A wheeled bed trainer has a foot-operated floor lock in a recess of its base. This piece is one side wall of the recess and carries the lock's pivots. Coordinates in mm: x from the column's axis toward the patient, z from the floor.

- Pivot screws with M10 threads at (-286, 106) and (-134, 55), each loading it with up to 1.2 kN.
- It joins a cross beam (x ±28.6, underside z 104.8) and, on its outside, a wheel arm (x -268 to -125, z 81 to 93). A bar (x -163 to -125, z 81 to 93) and a sheet wall (x -119 to -116, z 128 to 159) tie it to the opposite wall.
- The cover's inside runs from (-347, 101) up to (-234, 162), then level. Leave 2.5 for a soft strip. Its front face, x 46, rests here with an M4 screw at z 75.
- Passing through: a bar at x -116 to -78, z 35 to 60, which swings down; a tie rod with 24 mm eyes at x -56, z 105 on one side of the base, where it is threaded in from outside, and z 150 on the other, where it is laid in from above; a 16 mm roller fitted at (-252, 71); a lead's 12 mm grommet at (-106, 147).
- An M3 cable clip at (-88, 92). Its 6.5 mm lead crosses under the plate's front end at x 0, z 44.
- 2,000 a year, one shape for both sides.

All the interfaces lie in one plane, so this is a flat plate: 7.94 mm S235, laser-cut, welded in and powder coated with the base. The thickness gives each M10 pivot about five turns of thread and takes the M4 cover screw in its front edge.

The two pivots are drilled and tapped after welding, because they must line up with those in the opposite wall.

The outline follows the cover at 2.5 mm distance. A notch up to z 66 bridges the swinging bar with 6 mm at each side. To serve both sides, the plate has a 29 mm hole for the low tie rod and a step down to z 134 under the high one. A 19 mm hole lets the roller in from outside. Its edge comes within 0.4 mm of the wheel arm's underside, so the weld along that underside must start ahead of the hole, at x -238, or it blocks the roller. Behind the beam the plate rises to z 134, so it can be welded to two of the beam's faces.

CAD program (build123d, mm):

```python
"""Rail. A wall of the pedal's recess; it carries the rocker and the pad frame. Its front end places the hood.
Drawn lying flat: y is the height above the floor, and z runs through the thickness."""

import math
from build123d import *

SHEET = 3.04  # 11 gauge
PLATE_8 = 7.94
OUTER = 57.15
HOOD_REAR, HOOD_KNEE = -350, 103  # x and z where the slope begins
HOOD_SHOULDER, HOOD_TOP = -235, 165  # and where it ends
HOOD_FRONT = 49
HOOD_BEND = 5
HOOD_SCREW_Z = 75
HOOD_PLAY = 2.5  # between its rear wall, slope and top and the rails
RAIL_Z = 35  # lower edge
RAIL_CLIP = (-88, 92)  # holds the 24 V lead
RAIL_GROMMET = (-106, 147)  # for the resistor's lead
ROCKER_AT = (-286, 106)  # under the middle of the tread
CAM_RADIUS, CAM_PAST = 49, 4  # the follower's arm, and how far it stands past dead centre when locked
CAM_SLOT = 40  # slope of its slot
CAM_ROLLER = 16
ARM_AT = (-134, 55)  # pivot of the pad frame
PAD_BAR = (-116, -77.9, 25.4)  # from, to, height
LEVER_X = -70
ROD_END_WIDTH = 12
EYE_COLLAR = (22, 11, 4)  # of a rod end's stud: diameter on the plate, diameter under the ball, height
GROMMET = (12, 15)  # hole, flange
X = Vector(1, 0, 0)
Z = Vector(0, 0, 1)
CUT = Mode.SUBTRACT


def sin(degrees):
    return math.sin(math.radians(degrees))


def cos(degrees):
    return math.cos(math.radians(degrees))


def tan(degrees):
    return math.tan(math.radians(degrees))


def turn(point, degrees, about=(0, 0)):
    u, v = point[0] - about[0], point[1] - about[1]
    return about[0] + u * cos(degrees) - v * sin(degrees), about[1] + u * sin(degrees) + v * cos(degrees)


def at(origin, way=Z, x_dir=None):
    return Location(Plane(origin, x_dir=x_dir, z_dir=way))


def outline(*corners):
    """A face through corners (x, y); a third number rounds the corner, or chamfers it if negative."""
    points, ends = [Vector(*c[:2]) for c in corners], []
    for k, (corner, point) in enumerate(zip(corners, points)):
        size = corner[2] if len(corner) > 2 else 0
        back, on = (points[k - 1] - point).normalized(), (points[(k + 1) % len(points)] - point).normalized()
        half = back.get_angle(on) / 2
        reach = size / tan(half) if size > 0 else -size
        crown = point + (back + on).normalized() * (size / sin(half) - size) if size > 0 else None
        ends.append((point + back * reach, crown, point + on * reach))
    edges = []
    for (start, crown, end), following in zip(ends, ends[1:] + ends[:1]):
        if crown is not None:
            edges.append(Edge.make_three_point_arc(start, crown, end))
        elif (end - start).length > 1e-6:
            edges.append(Edge.make_line(start, end))
        if (following[0] - end).length > 1e-6:
            edges.append(Edge.make_line(end, following[0]))
    face = Face(Wire(edges))
    return face if face.normal_at().Z > 0 else -face


def prism(face, start, end, mode=Mode.ADD, plane=Plane.XY, taper=0):
    """Extrudes a face from start to end along the plane's normal."""
    face = face if end > start else -face
    extrude(plane.offset(start) * face, abs(end - start), taper=taper, mode=mode)


def rod(origin, way, diameter, length, mode=Mode.ADD):
    with Locations(at(origin, way)):
        Cylinder(diameter / 2, length, align=(Align.CENTER, Align.CENTER, Align.MIN), mode=mode)


def hole(origin, way, diameter, depth, blind=False):
    rod(origin, way, diameter, depth, CUT)
    if blind:
        with Locations(at(Vector(origin) + Vector(way).normalized() * depth, way)):
            Cone(diameter / 2, 0, diameter / 2 / tan(59), align=(Align.CENTER, Align.CENTER, Align.MIN), mode=CUT)


def holes(places, diameter, thickness):
    for place in places:
        hole((*place, 0), Z, diameter, thickness)


BEAM_TOP = HOOD_TOP - SHEET
BEAM_BOTTOM = BEAM_TOP - OUTER
HOOD_SLOPE = math.degrees(math.atan2(HOOD_TOP - HOOD_KNEE, HOOD_SHOULDER - HOOD_REAR))
CAM_AT = turn((ROCKER_AT[0], ROCKER_AT[1] - CAM_RADIUS), CAM_SLOT + CAM_PAST, ROCKER_AT)
LEVER_FACE = LEVER_X + PLATE_8 / 2
ROD_X = LEVER_FACE + EYE_COLLAR[2] + ROD_END_WIDTH / 2


def hood_corners(inset, bend=HOOD_BEND + SHEET):
    """Knee, shoulder and front corner of the hood, so far inside its skin."""
    knee = (HOOD_REAR + inset, HOOD_KNEE - inset * tan(45 - HOOD_SLOPE / 2), bend - inset)
    shoulder = (HOOD_SHOULDER + inset * tan(HOOD_SLOPE / 2), HOOD_TOP - inset, bend - inset)
    return knee, shoulder, (HOOD_FRONT - inset, HOOD_TOP - inset, bend - inset)


knee, shoulder, _ = hood_corners(SHEET + HOOD_PLAY)
front, gap = HOOD_FRONT - SHEET, (PAD_BAR[0] - 6, PAD_BAR[1] + 6)
with BuildPart() as part:
    prism(outline(
        knee, (knee[0], RAIL_Z, 2), (gap[0], RAIL_Z, 5), (gap[0], 66, 4), (gap[1], 66, 4), (gap[1], 55, 4), (front, 55, 3), (front, BEAM_BOTTOM, 3),
        (-OUTER / 2, BEAM_BOTTOM), (-OUTER / 2, 134), (ROD_X - 14, 134, 6), (ROD_X - 14, shoulder[1], 3), shoulder), 0, PLATE_8)
    holes([ROCKER_AT, ARM_AT], 10, PLATE_8)
    holes([(ROD_X, 105)], 29, PLATE_8)  # the lower tie rod's way
    holes([CAM_AT], CAM_ROLLER + 3, PLATE_8)  # the cam follower goes in here
    holes([RAIL_CLIP], 3, PLATE_8)
    holes([RAIL_GROMMET], GROMMET[0], PLATE_8)
    hole((front, HOOD_SCREW_Z, PLATE_8 / 2), -X, 4, 13, blind=True)

result = part.part
```
